- Guides a hand-loaded pallet onto its table. One stands at each corner of each of two tables: 1,600 a year.
- Datum: the corner of the tray that it stands on, which is 222 x 172.
- The pallet is 193 x 143 with corner radii of 6 and lies in the tray's middle. Its lower edge has a 2.5 bevel.
- Two pins on the tray locate the pallet exactly. They stand 6 high, and the pallet must be guided before it meets them. They catch an error of up to 1.
- Operators grip the pallet by a 70 wide groove at the middle of its long sides.
- M4 screws go down through tray into table, 38 along each edge and 7 in from it.
- The pallet slides past several hundred times a shift and must not be scratched.

The pallet rubs here all day, so I choose acetal: it slides well and is softer than the pallet's hard edge. Injection moulding would suit 1,600 a year, but the shape is a flat L that mills quickly from sheet, and a mould would have to be paid for first.

The legs are 14 mm wide. Between facing blocks this leaves 194 x 144 mm, or 0.5 mm at each side of the pallet. With the bevel it can be set down 3 mm off and still slide in.

At 10 mm the block is taller than the pins. The pallet's full width enters the blocks while its underside is still 7.5 mm up, so it is in line before it reaches the pins at 6.

Legs of 52 mm leave 118 mm open on the long sides for the fingers. The inner corner has a 5 mm radius and clears the pallet's 6. Screw heads sink 4.5 mm.

CAD program (build123d, mm):

```python
"""Corner block."""

from build123d import *

UP = (0, 0, 1)
RIGHT = (1, 0, 0)
BACK = (0, 1, 0)
CUT = Mode.SUBTRACT
HANGING = (Align.CENTER, Align.CENTER, Align.MAX)
CLEAR = {3: 3.4, 4: 4.5, 5: 5.5, 6: 6.6, 8: 9, 10: 11, 16: 18}
COUNTERBORE = {3: 6.5, 4: 8, 5: 10, 6: 11, 8: 15, 10: 18}
CORNER_L, CORNER_W, CORNER_T, CORNER_HOLES = 52, 14, 10, [(38, 7), (7, 38)]


def facing(point, way):
    """The place at a point whose z looks along way."""
    return Plane(point, x_dir=(0, 1, 0) if way[0] else (1, 0, 0), z_dir=way).location


def across(axis, at):
    """The sketch plane square to an axis: y, z across X; x, z across Y; x, y across Z."""
    return {"X": Plane.YZ.offset(at), "Y": Plane.XZ.offset(-at), "Z": Plane.XY.offset(at)}[axis]


def pull(sketch, axis, span, mode=Mode.ADD):
    """Extrudes a sketch along an axis, from span[0] to span[1]."""
    extrude(across(axis, min(span)) * sketch, amount=abs(span[1] - span[0]), dir={"X": RIGHT, "Y": BACK, "Z": UP}[axis], mode=mode)


def outline(corners):
    """A sketch through corners (u, v) or (u, v, radius)."""
    with BuildSketch() as sketch:
        Polygon(*[c[:2] for c in corners], align=None)
        for u, v, radius in [c for c in corners if len(c) > 2 and c[2]]:
            fillet(sketch.vertices().sort_by_distance((u, v, 0))[0], radius)
    return sketch.sketch


def drilled(points, way, d, depth):
    """Holes from the points, in a face that looks along way."""
    with Locations(*[facing(p, way) for p in points]):
        Cylinder(d / 2, depth, align=HANGING, mode=CUT)


def counterbored(points, way, m, sink, depth):
    drilled(points, way, CLEAR[m], depth)
    drilled(points, way, COUNTERBORE[m], sink)


with BuildPart() as corner:
    pull(outline([(0, 0, 3), (CORNER_L, 0, 1), (CORNER_L, CORNER_W, 1), (CORNER_W, CORNER_W, 5), (CORNER_W, CORNER_L, 1), (0, CORNER_L, 1)]), "Z", (0, CORNER_T))
    counterbored([(x, y, CORNER_T) for x, y in CORNER_HOLES], UP, 4, 4.5, CORNER_T)

result = corner.part
```
